This is the first link of a robot, between two upright axes 350 mm apart; 1,000 a year, indoors. Heights count from the shoulder gear's output face. That output is 78 mm across, with eight M5 threads on a 65 mm circle; its fixed parts, up to 124 mm across, begin 4 mm lower. The elbow gear hangs from the next arm with its output face down, at -68 mm: 58 mm across, eight M4 threads on 45 mm, and fixed parts up to 99 mm across from 4 mm above that face. The next arm turns above the link on a boss 128 mm across, whose face is at -11 mm; outside the boss its underside falls from +4 mm at the elbow axis to -9 mm at its nose, 356 mm out. From the boss a sleeved pin, 12 mm thick, hangs to -21 mm at 54.5 mm from the elbow axis and must be stopped at ±150.5°. Under the link, 115 mm from the shoulder, two crush rings of 35 mm diameter stand either side of a stop that takes 11 kN sideways; fixed parts there reach up to -65 mm. Beyond the elbow hang 19 kg, reaching 300 mm further. From each gear's output a 4 mm dowel stands out 6 mm, on the bolt circle midway between two threads: seen from above, 202.5° counterclockwise from the link's direction at the shoulder and 67.5° at the elbow. At each joint's zero a 4 mm gauge pin goes through the link's side into the gear housing, 90° counterclockwise from the link's direction, at -39 mm and -32 mm. A cap 118 mm across, on four M4 screws on a 104 mm circle, covers the shoulder's screws.

The link has to swallow a gear unit at each end, one from below and one from above, and be light and stiff between them. I sand cast it in A356 round a single core, which is held in both pockets. The pockets are 130 and 105 mm wide and clear the housings by at least 2 mm.

The hollow beam has 8 mm walls at its waist, 98 mm wide and about 55 mm high. Its section modulus is about 34,000 mm³. The hanging load gives some 74 N m there, or 2 MPa, so stiffness and casting set the walls, not strength. Toward the shoulder the core widens with the outside, which keeps the side walls within 8 to 12 mm. Toward the elbow it doesn't: there they grow to over 20 mm, a hot spot that the foundry must feed or chill against shrinkage.

The stop lug is 35 x 12 mm. In a crash 11 kN acts 6.25 mm below its root: 69 N m over 840 mm³ is 82 MPa. The casting must be heat treated to T6, which yields at 165 MPa or more; as cast, A356 yields at about 83 MPa. The floor above it is thickened from 8 to 12 mm.

A milled track, 14 mm wide and 8 mm deep, takes the elbow's pin. Four through holes hold the casting for milling.

The part in CadQuery (millimetres):

```python
"""Inner arm, from the shoulder's axis (J1) at x = 0 to the elbow's (J2) at x = 350.

The shoulder gear's output face, from which the brief counts heights, is at z = 235.
"""

import math
import cadquery as cq

UP = (0, 0, 1)
DOWN = (0, 0, -1)
EAST = (1, 0, 0)
NORTH = (0, 1, 0)
SOUTH = (0, -1, 0)
CLEAR = {4: 4.5, 5: 5.5, 6: 6.6}  # ISO 273 medium
REAM_RUN_OUT = 1  # drilled beyond a blind reamed hole
REAM_STOCK = 0.1
DRILL_POINT = math.tan(math.radians(31))  # length of a 118 degree point for each mm of radius
SLIP = 0.02  # a dowel's hole is F7 in the part that comes off it
PIN_D = 4
PIN_L = 10
LEAD_IN = 0.5
DRAFT = 1.5
LEAN = math.tan(math.radians(DRAFT))
STOCK = 2.5  # machining allowance on the castings

LINK_1 = 350
J2_RANGE = 150
OVERRUN = 0.5

J1_INNER_BOLTS, J1_BEARING_Z, J1_OUTPUT_D = 65, 51, 78  # size 25
J2_INNER_BOLTS, J2_BEARING_Z, J2_OUTPUT_D = 45, 48, 58  # size 20
BEARING_W = 15
OUTPUT_T = 4
GEAR_SCREWS = 8
GEAR_SCREW_START = 22.5
ZERO_HOLE_Z = 31  # at a joint's zero a 4 mm gauge pin passes through the arm into the gear housing

RING_D = 35
STOP_LUG_W, STOP_LUG_H, STOP_LUG_R, STOP_ROOT_R = 12, 10.5, 3, 2
STOP_T = 12
J1_STOP_X = 115  # from the joint's axis to the lug
ELBOW_PIN_X = 54.5
SLEEVE_D = 12
ELBOW_TRACK_W = 14
ELBOW_TRACK_DEEP = 8
ELBOW_TRACK_ANGLE = J2_RANGE + OVERRUN - math.degrees((ELBOW_TRACK_W - SLEEVE_D) / 2 / ELBOW_PIN_X)
J1_SEAT_Z = 165
INNER_PLAN = [(-71, 0), (-62, 35), (-35, 62), (0, 71), (40, 66), (90, 56), (150, 49), (200, 49), (260, 55), (310, 63), (350, 66), (383, 57),
              (407, 33), (416, 0)]
INNER_TOP = [(-80, 246, 0), (60, 246, 0), (92, 237, -0.3), (130, 229, -0.13), (200, 223, -0.05), (270, 221, 0),
             (430, 221, 0)]  # x, z, slope
INNER_LOW, INNER_PARTING, INNER_HIGH, ELBOW_Z = 172, 200, 246, 221
INNER_ROOM = [(30, 112, 181, 232), (65, 102, 180, 232), (90, 88, 180, 226), (150, 82, 180, 219), (220, 82, 180, 214),
              (290, 78, 180, 207), (330, 76, 180, 207)]  # x, width, z, z
J1_POCKET_D, J2_POCKET_D, OUTPUT_RECESS = 130, 105, 2
ELBOW_BOSS_D, ELBOW_BOSS_Z = (106, 120), 155
J2_SEAT_Z = 234
J1_OUT_Z = J1_SEAT_Z + J1_BEARING_Z + BEARING_W + OUTPUT_T
J2_OUT_Z = J2_SEAT_Z - J2_BEARING_Z - BEARING_W - OUTPUT_T
DIMPLE_D, DIMPLE_Z = 16, ELBOW_BOSS_Z + 6
ELBOW_FIXTURE_X = 39  # each side of the elbow's axis


def polar(r, angle, x=0):
    return (x + r * math.cos(math.radians(angle)), r * math.sin(math.radians(angle)))


def turned(profile, x=0, y=0):
    """The solid that a closed outline (radius, z) sweeps about an upright axis."""
    return cq.Workplane("XZ", origin=(x, y, 0)).polyline(profile).close().revolve(360, (0, 0, 0), (0, 1, 0))


def bore_seat(d, mouth, floor, x=0):
    """The cutter for an upright seat with a lead-in at its mouth."""
    inward = math.copysign(LEAD_IN, floor - mouth)
    return turned([(0, mouth), (d / 2 + LEAD_IN, mouth), (d / 2, mouth + inward), (d / 2, floor), (0, floor)], x)


def output_pin_hole(at, z, way):
    """The cutter for the blind reamed hole of the dowel that clocks the arm on an output flange."""
    r, core = (PIN_D + SLIP) / 2, (PIN_D - REAM_STOCK) / 2
    depth = PIN_L - OUTPUT_T + 0.5
    deep = depth + REAM_RUN_OUT
    return turned([(0, z), (r, z), (r, z + way * depth), (core, z + way * depth), (core, z + way * deep),
                   (0, z + way * (deep + core * DRILL_POINT))], *at)


def contour(plan, z, inset):
    """A closed curve through a half plan and its mirror image."""
    knots = [cq.Vector(x, y, 0) for x, y in [(plan[1][0], -plan[1][1]), *plan, (plan[-2][0], -plan[-2][1])]]
    points, run = [], [0]
    for a, p, b in zip(knots, knots[1:], knots[2:]):
        way = ((p - a) * (1 / (p - a).Length ** 2) + (b - p) * (1 / (b - p).Length ** 2)).normalized()
        points.append(p + cq.Vector(way.y * inset, -way.x * inset, z))
        run.append(run[-1] + (b - p).Length)
    half = cq.Edge.makeSpline(points, tangents=[cq.Vector(NORTH), cq.Vector(SOUTH)], parameters=run[:-1], scale=False)
    return cq.Wire.assembleEdges([half, half.mirror("XZ")])


def round_root(casting, at, reach, r=STOP_ROOT_R):
    """Blends the feature that stands at a place into its face."""
    return (
        casting.edges()
        .filter(lambda e: abs(e.Center().z - at[2]) < 1 and (e.Center() - cq.Vector(at)).Length < reach)
        .fillet(r)
    )


def inner_arm_blank():
    """The arm's outside as cast, drafted both ways from the parting."""
    sides = cq.Solid.makeLoft(
        [contour(INNER_PLAN, z, abs(z - INNER_PARTING) * LEAN) for z in (INNER_LOW - 5, INNER_PARTING, INNER_HIGH + 5)], True)
    top = [(x, z) for x, z, _ in INNER_TOP]
    side_view = (
        cq.Workplane("XZ")
        .spline(top[1:-1], tangents=[(1, slope) for _, _, slope in INNER_TOP[1:-1]])
        .lineTo(*top[-1])
        .lineTo(top[-1][0], INNER_LOW)
        .lineTo(top[0][0], INNER_LOW)
        .lineTo(*top[0])
        .close()
        .extrude(LINK_1, both=True)
    )
    blank = (
        cq.Workplane(obj=sides)
        .intersect(side_view)
        .edges()
        .filter(lambda e: e.geomType() != "LINE" and min(e.startPoint().z, e.endPoint().z) > INNER_PARTING + 1)
        .fillet(4)
        .faces("<Z")
        .edges()
        .fillet(1.5)
    )

    blank = blank.union(cq.Workplane(obj=cq.Solid.makeCone(
        ELBOW_BOSS_D[0] / 2, ELBOW_BOSS_D[1] / 2, INNER_LOW - ELBOW_BOSS_Z + STOCK,
        cq.Vector(LINK_1, 0, ELBOW_BOSS_Z - STOCK), cq.Vector(UP))))
    blank = round_root(blank, (LINK_1, 0, INNER_LOW), 20, 3)

    dimple_h = DIMPLE_Z - ELBOW_BOSS_Z + STOCK
    dimple_r = DIMPLE_D / 2 + dimple_h * math.tan(math.radians(4 * DRAFT))
    for x in (LINK_1 - ELBOW_FIXTURE_X, LINK_1 + ELBOW_FIXTURE_X):
        at = (x, 0, DIMPLE_Z)
        blank = blank.cut(cq.Workplane(obj=cq.Solid.makeCone(DIMPLE_D / 2, dimple_r, dimple_h, cq.Vector(at), cq.Vector(DOWN))))
        blank = round_root(blank, at, DIMPLE_D)

    return stop_lug(blank, J1_STOP_X, INNER_LOW)


def stop_lug(casting, x, z):
    """Adds the lug for a stop's rings, under a face at z of the casting."""
    lug = (
        cq.Workplane(cq.Plane(origin=(x, 0, z), xDir=EAST, normal=DOWN))
        .placeSketch(cq.Sketch().rect(RING_D, STOP_LUG_W).vertices().fillet(STOP_LUG_R))
        .extrude(STOP_LUG_H, taper=DRAFT)
    )
    return round_root(casting.union(lug), (x, 0, z), 20)


def buffer_pad(x, z):
    """The thicker wall behind that lug."""
    return turned([(0, z), (30, z), (20, z + STOP_T), (0, z + STOP_T)], x)


def inner_arm_room(reach):
    """The sand core: a pocket from below at J1, one from above at J2, and the hollow beam. The pockets stand out by reach."""
    pockets = ((0, J1_POCKET_D, INNER_LOW, J1_OUT_Z - OUTPUT_RECESS, 1), (LINK_1, J2_POCKET_D, ELBOW_Z, J2_OUT_Z + OUTPUT_RECESS, -1))
    sections = [
        cq.Sketch().rect(width, high - low).vertices().fillet(6).moved(cq.Location(cq.Vector(0, (low + high) / 2, x)))
        for x, width, low, high in INNER_ROOM
    ]
    room = cq.Workplane("YZ").placeSketch(*sections).loft(ruled=True)
    room = room.cut(buffer_pad(J1_STOP_X, INNER_LOW))
    for x, d, mouth, floor, way in pockets:
        room = room.union(turned([(0, mouth - way * reach), (d / 2 + reach / 60, mouth - way * reach),
                                  (d / 2 - abs(floor - mouth) / 60, floor - way * 2), (d / 2 - 3, floor), (0, floor)], x))
    return room


def elbow_track():
    """The stop pin's track."""
    outer, inner = ELBOW_PIN_X + ELBOW_TRACK_W / 2, ELBOW_PIN_X - ELBOW_TRACK_W / 2
    end_x, end_y = polar(ELBOW_PIN_X, ELBOW_TRACK_ANGLE)
    cap_x, cap_y = polar(ELBOW_TRACK_W / 2, ELBOW_TRACK_ANGLE + 90)
    tip = (end_x + cap_x, end_y + cap_y)
    return (
        cq.Workplane("XY", origin=(LINK_1, 0, ELBOW_Z - ELBOW_TRACK_DEEP))
        .moveTo(*polar(outer, -ELBOW_TRACK_ANGLE))
        .threePointArc((outer, 0), polar(outer, ELBOW_TRACK_ANGLE))
        .threePointArc(tip, polar(inner, ELBOW_TRACK_ANGLE))
        .threePointArc((inner, 0), polar(inner, -ELBOW_TRACK_ANGLE))
        .threePointArc((tip[0], -tip[1]), polar(outer, -ELBOW_TRACK_ANGLE))
        .close()
        .extrude(2 * ELBOW_TRACK_DEEP)
    )


arm = inner_arm_blank().cut(inner_arm_room(5))
arm = arm.cut(cq.Workplane("XY", origin=(LINK_1, 0, ELBOW_BOSS_Z - STOCK)).circle(ELBOW_BOSS_D[1] / 2).extrude(STOCK))
arm = arm.cut(bore_seat(J1_OUTPUT_D, J1_OUT_Z - OUTPUT_RECESS, J1_OUT_Z))
arm = arm.cut(bore_seat(J2_OUTPUT_D, J2_OUT_Z + OUTPUT_RECESS, J2_OUT_Z, LINK_1))
arm = arm.cut(elbow_track())

shoulder_top = cq.Workplane("XY", origin=(0, 0, INNER_HIGH))
elbow_bottom = cq.Workplane(cq.Plane(origin=(LINK_1, 0, ELBOW_BOSS_Z), xDir=EAST, normal=DOWN))
dimple_floor = cq.Workplane(cq.Plane(origin=(LINK_1, 0, DIMPLE_Z), xDir=EAST, normal=DOWN))

# output flange screws
arm = (
    arm.copyWorkplane(shoulder_top)
    .polarArray(J1_INNER_BOLTS / 2, 0, 360, GEAR_SCREWS)
    .cboreHole(CLEAR[5], 11, 6.4, INNER_HIGH - J1_OUT_Z)
)
arm = (
    arm.copyWorkplane(elbow_bottom)
    .polarArray(J2_INNER_BOLTS / 2, 0, 360, GEAR_SCREWS)
    .cboreHole(CLEAR[4], 10, 5.2, J2_OUT_Z - ELBOW_BOSS_Z)
)

# output flange dowels
arm = arm.cut(output_pin_hole(polar(J1_INNER_BOLTS / 2, 180 + GEAR_SCREW_START), J1_OUT_Z, 1))
arm = arm.cut(output_pin_hole(polar(J2_INNER_BOLTS / 2, 90 - GEAR_SCREW_START, LINK_1), J2_OUT_Z, -1))

# shoulder cap taps: threads are plain, at their major diameter
arm = (
    arm.copyWorkplane(shoulder_top)
    .polarArray(104 / 2, 45, 360, 4)
    .hole(4, INNER_HIGH - J1_OUT_Z + OUTPUT_RECESS)
)

# fixture holes
arm = (
    arm.copyWorkplane(shoulder_top)
    .pushPoints([(-18, -46), (-18, 46)])
    .hole(CLEAR[6], INNER_HIGH - J1_OUT_Z + OUTPUT_RECESS)
)
arm = (
    arm.copyWorkplane(dimple_floor)
    .pushPoints([(-ELBOW_FIXTURE_X, 0), (ELBOW_FIXTURE_X, 0)])
    .hole(CLEAR[6], J2_OUT_Z + OUTPUT_RECESS - DIMPLE_Z)
)

# zero holes
arm = arm.cut(cq.Workplane("XZ", origin=(0, 72, J1_SEAT_Z + ZERO_HOLE_Z)).circle(PIN_D / 2).extrude(9))
arm = arm.cut(cq.Workplane("XZ", origin=(LINK_1, 67, J2_SEAT_Z - ZERO_HOLE_Z)).circle(PIN_D / 2).extrude(16))

result = arm
```
